Inside a robot arm, a bundle of loose wires must be tied down on both sides of each joint that it crosses, so that only the length between the ties moves. Four identical holders per arm do part of this, 16,000 a year.

- Each stands on a flat metal pad, the smallest 28 by 19 mm.
- The pad has two M3 threads, 14 mm apart. They lie 12 mm in from one long edge of the pad.
- The wires should run along the pad's length, 15 to 25 mm above it.
- They are held by ordinary cable ties up to 4.8 mm wide, which must not slip off sideways.
- Load: the tug of the bundle, a few newtons, repeated for years.
- Surroundings: closed and dry, with some grease. No rust may form.
- A straight screwdriver or key must reach the screws.

A tug of a few newtons needs little metal, so the holder is a simple angle of 1.52 mm DC01 sheet, laser cut, tumbled, bent once and zinc plated. There is no press tool to pay for, and the flat can be changed at will.

The foot is 24 by 15 mm and fits the pad with room to spare. Its two 3.4 mm holes lie 10 mm from the outside of the bend, so an M3 head clears the bend and a key passes the upright.

The upright is 22 mm high. A slot of 14 by 4 mm, centred 16 mm up, leaves a 4 mm bar along the top. The tie goes through the slot and over the bar, which holds the wires at about 19 mm. The slot's closed ends stop the tie from wandering sideways. Left square and raw from the laser, the cut edges would chafe the wires and the tie. The flat blanks are therefore tumbled before they are bent, which rounds these edges to about 0.3 mm. The model shows them square, with a note that calls for the rounding. The inside of the bend has a radius of one sheet thickness, which this soft steel takes without cracking.

The model, in CadQuery:

```python
"""Cable bracket.

The flat blank is tumbled before it is bent and plated: its cut edges, drawn square, are rounded to about 0.3.
"""

import cadquery as cq

THIN = 1.52
CLEAR = {3: 3.4, 4: 4.5, 5: 5.5, 6: 6.6, 10: 11}


def grid(us, vs):
    return tuple((u, v) for u in us for v in vs)


BRACKET_W, BRACKET_FOOT, BRACKET_H, BRACKET_HOLES = 24, 15, 22, grid((-7, 7), (10,))
BRACKET_SLOT = (14, 4, 6)  # the tie's slot: length, width, distance from the top
height = BRACKET_H
hole = CLEAR[3]

length, width, drop = BRACKET_SLOT
angle = (
    cq.Workplane("YZ")
    .polyline([(0, 0), (BRACKET_FOOT, 0), (BRACKET_FOOT, THIN), (THIN, THIN), (THIN, height), (0, height)])
    .close()
    .extrude(BRACKET_W / 2, both=True)
)
for corner, r in ((THIN, THIN), (0, 2 * THIN)):
    angle = angle.edges("|X").edges(cq.selectors.NearestToPointSelector((0, corner, corner))).fillet(r)

slot = cq.Workplane("XZ").center(0, height - drop).slot2D(length, width).extrude(-THIN)
angle = angle.cut(slot)

angle = (
    angle.copyWorkplane(cq.Workplane("XY", origin=(0, 0, THIN)))
    .pushPoints(BRACKET_HOLES)
    .hole(hole)
)

result = angle
```
